This half joint carries a drone's outer arm and swings 130 degrees. Datum: arm axis in the split face, x outward, y toward the hinge pin, z along it and downward.

- Arm: 80 mm carbon tube, its end at x = 46.
- Hinge axis x 0, y 58: two flanged bushes, 14 mm outside, 20 mm under a 1.5 mm flange. The fixed half's lugs start at z = ±33.
- Keeper pin at x 40, y −59.2: journals 9 mm (+z) and 7.5 mm (−z), with a 64 mm high hook between them.
- Cable guide glued to a flat at y = 40, x 0.5 to 37.5.
- Folded, the arm rests on the fixed half's side, y = 45. A sprung 6 mm lock pin, 22 mm from the hinge axis and 30 degrees from x, then reaches z = 27.4. The closing arm must push it back.

Four 8 mm cables and one 5 mm cable pass through. Load: 1,200 N upward along z, 790 mm out. Rain. 240 a year.

The joint sees 1,200 × 0.79 = 948 N m, so I mill it from 7075 and turn the round parts and the bore.

The block is 90 × 108 mm and 52 mm long. A cable room 80 × 96 mm and 40 mm deep leaves walls of 5 and 6 mm. The tube is bonded in an 80.2 mm socket, 84 mm deep, for a 0.1 mm glue line. Two M6 threads and a dowel hole at x = 103 lock it without a bolt across the cables' bore.

Two knuckles, z 11 to 31.4 on either side, hold the bushes and leave 0.1 mm between flange and lug. An 8 mm rib stands between them. Their heel is shaped to land flat on the fixed half at 130 degrees. A 4 mm ramp on the +z knuckle's edge pushes the lock pin back until it drops into a 6.5 mm hole. Ears of 9 mm radius carry the keeper and work hardest: half the moment over 51 mm is 9.3 kN, which bends them at 9,300 × 14.2 / 1,220 = 108 MPa if they share it evenly.

The model, in CadQuery:

```python
"""Hinge outer."""

import math
import cadquery as cq

TUBE_D = 80
SOCKET_D = TUBE_D + 0.2  # 0.1 bond line
SHOULDER_D = 74  # the tubes stop on this shoulder
LEAD_IN = 0.5
DOWEL_D = 6
FOLD = 130
HINGE_W, HINGE_H, HINGE_EDGE = 90, 108, 7
OUTER_BLOCK, OUTER_L, OUTER_SEAT = 52, 130, 46
WAIST_D, NOTCH_D, NOTCH_X, BAND_X, BAND_EDGE = 100, 94, 78, 86, 8
BAND_BOLT_X, BAND_BOLT_Z = 103, 22
ROOM_W, ROOM_H, ROOM_R, ROOM_FLOOR, ROOM_EDGE = 80, 96, 12, 6, 1  # room for the cables to swing in
PIN_Y = 58
KNUCKLE_R, KNUCKLE_TOP, KNUCKLE_CORNER, KNUCKLE_WEB, KNUCKLE_FOOT = 11, 20, 29, 36, 45
LOCK_R = 22
LOCK_ANGLE = 160
LOCK_HOLE = 6.5
LOCK_BITE = 4
LOCK_DEPTH = 6
KNUCKLE_Z = (11, 31.4)
WEB_T = 8
WEB_X = 10
BUSH_D = 14
PIVOT_Y = -57
KEEPER_X = 40
EAR_R = 9
EAR_Z = (32.7, 44)
KEEPER_Y = PIVOT_Y - 2  # the hook turns about a pin on the fixed half at x -36, y PIVOT_Y; the keeper lies 1.5 degrees past centre, so the arm's load holds the hook shut
THROW, EAR_HOLES = 0.2, {1: 9, -1: 7.5}  # the keeper pin is an eccentric, which sets the hook's draw by 0.2 either way
SIDES = (1, -1)


def polar(r, degrees):
    return r * math.cos(math.radians(degrees)), r * math.sin(math.radians(degrees))


def knuckle(bottom, top):
    """Knuckle between two heights. Its heel lands flat on the other half's side when the arm is folded."""
    gap = PIN_Y - HINGE_W / 2
    cos, sin = polar(1, FOLD)

    def heel(s):
        return -s * cos - gap * sin, s * sin - gap * cos

    # a corner (x, y, r) is rounded
    corners = [
        (0, -KNUCKLE_R),
        (-KNUCKLE_R, -KNUCKLE_R, 7),
        (*heel((KNUCKLE_R - gap * sin) / cos), 8),
        (*heel((KNUCKLE_TOP + gap * cos) / sin), 3),
        (KNUCKLE_CORNER, KNUCKLE_TOP, 8),
        (KNUCKLE_WEB, -gap, 10),
        (KNUCKLE_FOOT, -gap),
        (KNUCKLE_FOOT, -gap - 2),
        (0, -gap - 2),
    ]
    body = (
        cq.Workplane("XY", origin=(0, PIN_Y, bottom))
        .polyline([c[:2] for c in corners])
        .close()
        .extrude(top - bottom)
    )
    for x, y, r in [c for c in corners if len(c) > 2]:
        middle = (x, PIN_Y + y, (bottom + top) / 2)
        body = body.edges(cq.selectors.NearestToPointSelector(middle)).fillet(r)
    return body


def room(grow):
    return cq.Sketch().rect(ROOM_W + 2 * grow, ROOM_H + 2 * grow).vertices().fillet(ROOM_R + grow)


BAND = [
    (OUTER_BLOCK, WAIST_D / 2),
    (NOTCH_X, WAIST_D / 2),
    (NOTCH_X, NOTCH_D / 2),
    (BAND_X, NOTCH_D / 2),
    (BAND_X, HINGE_H / 2 - 0.5),
    (OUTER_L - BAND_EDGE, HINGE_H / 2 - 0.5),
    (OUTER_L, HINGE_H / 2 - 0.5 - BAND_EDGE),
]
KEEPER_EAR = (KEEPER_X, KEEPER_Y - THROW)

# block and band
band = (
    cq.Workplane("XZ")
    .polyline([(OUTER_BLOCK, 0), *BAND, (OUTER_L, 0)])
    .close()
    .revolve(360, (0, 0, 0), (1, 0, 0))
    .intersect(cq.Workplane("XY").box(4 * OUTER_L, HINGE_W, 2 * HINGE_H))
)
half = (
    cq.Workplane("YZ")
    .rect(HINGE_W, HINGE_H)
    .extrude(OUTER_BLOCK)
    .edges("|X")
    .chamfer(HINGE_EDGE)
    .union(band)
)

# knuckles and latch ears
ear_root = -KEEPER_EAR[1] - HINGE_W / 2
ear = (
    cq.Workplane("XY", origin=(*KEEPER_EAR, EAR_Z[0]))
    .moveTo(-EAR_R, ear_root)
    .lineTo(-EAR_R, 0)
    .threePointArc((0, -EAR_R), (EAR_R, 0))
    .lineTo(EAR_R, ear_root)
    .close()
    .extrude(EAR_Z[1] - EAR_Z[0])
)
for lug in (knuckle(*KNUCKLE_Z), ear):
    half = half.union(lug).union(lug.mirror("XY"))

# a third rib between the knuckles
web = knuckle(-WEB_T / 2, WEB_T / 2).intersect(
    cq.Workplane("XY", origin=(WEB_X, 0, 0)).box(
        KNUCKLE_FOOT, 4 * PIN_Y, 2 * WEB_T, centered=(False, True, True)
    )
)
half = half.union(web)

# cable room and tube socket
half = half.cut(cq.Workplane("YZ").placeSketch(room(0)).extrude(OUTER_SEAT - ROOM_FLOOR))
half = half.cut(cq.Workplane("YZ").placeSketch(room(ROOM_EDGE)).extrude(ROOM_EDGE, taper=45))
bore = [
    (0, 0),
    (0, SHOULDER_D / 2),
    (OUTER_SEAT, SHOULDER_D / 2),
    (OUTER_SEAT, SOCKET_D / 2),
    (OUTER_L - LEAD_IN, SOCKET_D / 2),
    (OUTER_L, SOCKET_D / 2 + LEAD_IN),
    (OUTER_L, 0),
]
half = half.cut(cq.Workplane("XZ").polyline(bore).close().revolve(360, (0, 0, 0), (1, 0, 0)))

# keeper pin, hinge pin, band bolts and band dowel
for s, size in EAR_HOLES.items():
    half = half.cut(cq.Workplane("XY").center(*KEEPER_EAR).circle(size / 2).extrude(s * HINGE_H / 2))
half = half.cut(cq.Workplane("XY").center(0, PIN_Y).circle(BUSH_D / 2).extrude(HINGE_H / 2, both=True))
half = half.cut(
    cq.Workplane("XZ")
    .pushPoints([(BAND_BOLT_X, s * BAND_BOLT_Z) for s in SIDES])
    .circle(6 / 2)
    .extrude(HINGE_W / 2)
)
half = half.cut(cq.Workplane("XZ").center(BAND_BOLT_X, 0).circle(DOWEL_D / 2).extrude(-HINGE_W / 2))

# lock socket, comes over the plunger as the heels land
half = half.cut(
    cq.Workplane("XY", origin=(0, PIN_Y, KNUCKLE_Z[1]))
    .center(*polar(LOCK_R, LOCK_ANGLE - FOLD))
    .circle(LOCK_HOLE / 2)
    .extrude(-LOCK_DEPTH)
)

y, z = PIN_Y + KNUCKLE_TOP, KNUCKLE_Z[1]  # a ramp pushes back the plunger's pin as the arm folds
half = half.cut(
    cq.Workplane("YZ")
    .polyline([(y - LOCK_BITE - 1, z + 1), (y + 1, z + 1), (y + 1, z - LOCK_BITE - 1)])
    .close()
    .extrude(KNUCKLE_WEB, both=True)
)

result = half
```
